Close the outer side of the gearbox that turns a floor robot's main brush. Origin is on the brush's axis at the inner half's outside face; z points outward, y up. The inner half carries the motor and ends in a rim at z = 6.

Inside run three gears of up to 11.6 mm radius, all ending at z = 9.2: the brush's own gear at y = 0, an idler at y = 21.9 and a double gear at y = 36.9. The motor's pinion is at x = -15, y = 36.9. The brush's gear is acetal and has an 8 mm journal out to z = 11.6. The other two turn on steel pins, 2 x 11, that start at z = 0.5.

Screw points on the inner half, for 2.2 mm tapping screws, are (17, 19), (-17, 19) and (12, 49). Nothing may pass z = 12.2 or hang below y = -13. The brush turns at 1,100 rpm, with 0.12 N m in a jam. Dust and hair surround it. 60,000 a year.

The cover is also a bearing, and that settles the material: nylon, in which the acetal journal can run directly. It is moulded, with 1.8 walls (1.2 along the flat underside), from the rim at z = 6 to a roof whose outside is at 11.6.

The outline follows the gears at a radius of 14.1, with an arm toward the pinion, and is cut flat below so that it doesn't hang under the limit.

The journal runs in an 8.2 hole. Low bosses end 0.15 from each gear, which sets the end play.

The pins press into blind seats of 1.97, 2.15 deep, and can't wander out. The seats need more depth than the roof has, so two bosses stand out to z = 12. In a jam the idler's pin carries twice the tooth force of 10.8 N, about two thirds of it here: 14.4 / (2 x 2.15) = 3.3 MPa.

Three lugs, 2 thick with 2.4 holes, take the screws.

The part in FreeCAD (millimetres):

```python
"""Drive cover."""

import FreeCAD as App
import Part
from FreeCAD import Vector
from math import atan2, cos, pi, radians, sin, tan

THIN = 1.8
DRAFT, RIB_DRAFT = 1, 0.6
PIN_SEAT = 1.97
SMALL_CLEAR = 2.4
MODULE = 0.6
PINION_Z = 13
WHEEL_Z = 37
CENTRES = MODULE * (PINION_Z + WHEEL_Z) / 2
IDLER_CENTRES = 21.9
GEAR_W = 3
LEVEL_STEP = 3.9
END_PLAY = 0.15
LEVELS = [2.3 + k * LEVEL_STEP for k in range(4)]  # above the motor's face
DRIVE_PIN_L = 11
PIN_FLOOR = 0.5
BOX_R = 14.1
GEAR_BOSS = 4.6
ROLLER_Z = 19
DRIVE_SPLIT = 6
DRIVE_ROOF = LEVELS[1] + GEAR_W + 0.6
DRIVE_IDLER, DRIVE_GEAR = (0, IDLER_CENTRES), (0, IDLER_CENTRES + CENTRES)
DRIVE_MOTOR, DRIVE_LUGS = (-CENTRES, DRIVE_GEAR[1]), [(17, 19), (-17, 19), (12, 49)]
JOURNAL_D = 9
GUARD_Z = 6


def arc(centre, r, start, end, z):
    """An arc about a centre, between two angles in radians."""
    points = [Vector(centre[0] + r * cos(a), centre[1] + r * sin(a), z) for a in (start, (start + end) / 2, end)]
    return Part.Arc(*points).toShape()


def linked(arcs):
    """A closed wire of arcs, with straight lines from each one to the next."""
    edges = []
    for this, following in zip(arcs, arcs[1:] + arcs[:1]):
        edges.append(this)
        start = this.valueAt(this.LastParameter)
        end = following.valueAt(following.FirstParameter)
        edges.append(Part.LineSegment(start, end).toShape())
    return Part.Wire(edges)


def slot(a, b, width, z):
    """A round-ended bar between two centres."""
    way = atan2(b[1] - a[1], b[0] - a[0])
    return linked([
        arc(b, width / 2, way - pi / 2, way + pi / 2, z),
        arc(a, width / 2, way + pi / 2, way + 3 * pi / 2, z),
    ])


def turned(profile):
    """A solid of revolution about z through (radius, z) points, closed along the axis."""
    points = [(0, profile[0][1]), *profile, (0, profile[-1][1]), (0, profile[0][1])]
    face = Part.Face(Part.makePolygon([Vector(r, 0, z) for r, z in points]))
    return face.revolve(Vector(0, 0, 0), Vector(0, 0, 1), 360)


def repeat(part, places):
    return [part.translated(Vector(x, y, 0)) for x, y in places]


def posts(places, d, tip, root):
    """Drafted round posts: d across at the tip."""
    return repeat(turned([(d / 2, tip), (d / 2 + abs(tip - root) * tan(radians(RIB_DRAFT)), root)]), places)


def holes(places, d, mouth, end, lead=0.3):
    """Holes with a lead-in at the mouth."""
    return repeat(turned([(d / 2 + lead, mouth), (d / 2, mouth + lead), (d / 2, end)]), places)


ORIGIN = [(0, 0)]
STEP_GEAR_H = GEAR_W + LEVEL_STEP


def drive_outline(grow, z):
    r = BOX_R + grow
    corner = (-BOX_R - 0.8, DRIVE_GEAR[1] - BOX_R - 0.8)
    return linked([
        arc((0, 0), r, -pi, 0, z),
        arc(DRIVE_GEAR, r, 0, pi / 2, z),
        arc(DRIVE_MOTOR, r, pi / 2, 3 * pi / 2, z),
        arc(corner, 0.8 - grow, pi / 2, 0, z),
    ])


def drive_prism(grow, z0, z1):
    """The outline has its size at z0 and narrows by the draft angle toward z1."""
    slope = tan(radians(DRAFT))
    body = Part.makeLoft([drive_outline(grow, z0), drive_outline(grow - (z1 - z0) * slope, z1)], True, True)
    # cut flat below: at y = -13 outside, with a wall of 1.2 there
    flat = GUARD_Z - ROLLER_Z - 0.65 * grow
    x, y = -BOX_R - 5, -BOX_R - 5
    low, high = z0 - 1, z1 + 1
    below = Part.Face(Part.makePolygon([
        Vector(x, y, low),
        Vector(x, flat + (low - z0) * slope, low),
        Vector(x, flat + (high - z0) * slope, high),
        Vector(x, y, high),
        Vector(x, y, low),
    ])).extrude(Vector(-2 * x, 0, 0))
    return body.cut(below)


# Screw lugs outside the gearbox's wall; the cavity trims their inner ends
lug_roots = [(BOX_R - 1, 19), (1 - BOX_R, 19), DRIVE_GEAR]
lug_narrowing = 2 * 2 * tan(radians(DRAFT))
lugs = [
    Part.makeLoft([slot(place, root, 6.6, DRIVE_SPLIT), slot(place, root, 6.6 - lug_narrowing, DRIVE_SPLIT + 2)], True, True)
    for place, root in zip(DRIVE_LUGS, lug_roots)
]

cover = drive_prism(0, DRIVE_SPLIT, DRIVE_ROOF + THIN).multiFuse(lugs)
cover = cover.cut(drive_prism(-THIN, DRIVE_SPLIT, DRIVE_ROOF))

# Each gear's place and the level of its upper face
gears = [(DRIVE_GEAR, LEVELS[0] + STEP_GEAR_H), (DRIVE_IDLER, LEVELS[1] + GEAR_W)]
bosses, bores = [], []
for place, level in gears:
    bosses += posts([place], GEAR_BOSS, level + END_PLAY, DRIVE_ROOF)
    bosses += posts([place], GEAR_BOSS, DRIVE_PIN_L + 2 * PIN_FLOOR, DRIVE_ROOF + THIN)
    bores += holes([place], PIN_SEAT, level + END_PLAY, PIN_FLOOR + DRIVE_PIN_L, 0.2)
bores += holes(DRIVE_LUGS, SMALL_CLEAR, DRIVE_SPLIT, DRIVE_SPLIT + 2, 0.2)
bosses += posts(ORIGIN, JOURNAL_D + 2.6, LEVELS[1] + GEAR_W + END_PLAY, DRIVE_ROOF)
bores += holes(ORIGIN, JOURNAL_D - 0.8, LEVELS[1] + GEAR_W + END_PLAY, DRIVE_ROOF + THIN)

cover = cover.multiFuse(bosses).removeSplitter()
for bore in bores:
    cover = cover.cut(bore)

result = cover.removeSplitter()
Part.show(result)
```
